An actuator's aluminium tube is bolted to its gearbox housing, and this part seals the joint. Datum: the tube's axis, y up.
- Housing face: 77.4×57.4 mm with 6 mm corners, merged with a 74.4 mm circle about y −1.25; a 49.6 mm round spigot stands out of it.
- Tube end: 50 mm square bore with 5.3 mm corners; walls from 2.6 mm thick.
- Four M5 bolts at x ±33, y ±23.
- A pull on the actuator presses housing and tube together through this joint with 11,350 N. The joint must stay 0.71 mm thick.
- Air passes at x 21, y 21, through a 4.5 mm hole in the housing: 8 cm³/s as the rod moves.
- Grease inside, rain outside to IP45, −25 to 65 °C.
- 8,000 a year.

This seal lies in the load path, since every pull on the actuator squeezes it between housing and tube. A soft gasket would be pressed out from under walls as thin as 2.6 mm. Hard, nitrile-bound aramid sheet stands the pressure; 0.8 mm of it settles to 0.71 mm under the bolts.

The outline follows the housing's face, so nearly all of the tube's end lies on sheet. The centre is a round 50 mm hole, which fits over the spigot with 0.2 mm all round. It just touches the sides of the square bore, so the walls are covered to their inner edge.

Sheet therefore remains across the bore's corners, and the air needs its own hole there. At 3 mm across it passes 8,000 mm³/s / 7.1 mm² = 1.1 m/s, which is no hindrance.

The bolt holes are 5.3 mm. A steel-rule die cuts everything in one stroke.

The model, in CadQuery:

```python
"""Rear gasket."""

import cadquery as cq

BOLT_X, BOLT_Y = 33, 23  # the four M5 bolts at each end of the tube
M4_CLEAR = 4.5
M5_CLEAR = 5.6
GASKET_T = 0.8
BOX_W, BOX_H, BOX_R = 78, 58, 6  # the square end behind the tube
BULGE_D, BULGE_Y = 75, -1.25
SPIGOT_D = 49.6
AIR_AT = (21, 21)


def corners(x, y):
    return [(x, y), (-x, y), (-x, -y), (x, -y)]


BOLTS = corners(BOLT_X, BOLT_Y)


def square_end(inset=0):
    return (
        cq.Workplane("XY")
        .rect(BOX_W - 2 * inset, BOX_H - 2 * inset)
        .extrude(GASKET_T)
        .edges("|Z")
        .fillet(BOX_R - inset)
    )


bulge = (
    cq.Workplane("XY")
    .center(0, BULGE_Y / 2)
    .circle((BULGE_D - 2.4) / 2)
    .extrude(GASKET_T)
)

gasket = (
    square_end(0.1)
    .union(bulge)
    .faces(">Z")
    .workplane(origin=(0, 0, 0))
    .hole(SPIGOT_D + 0.4)
    .pushPoints(BOLTS)
    .hole(M5_CLEAR - 0.3)
    .pushPoints([AIR_AT])
    .hole(M4_CLEAR - 1.5)
)

result = gasket
```
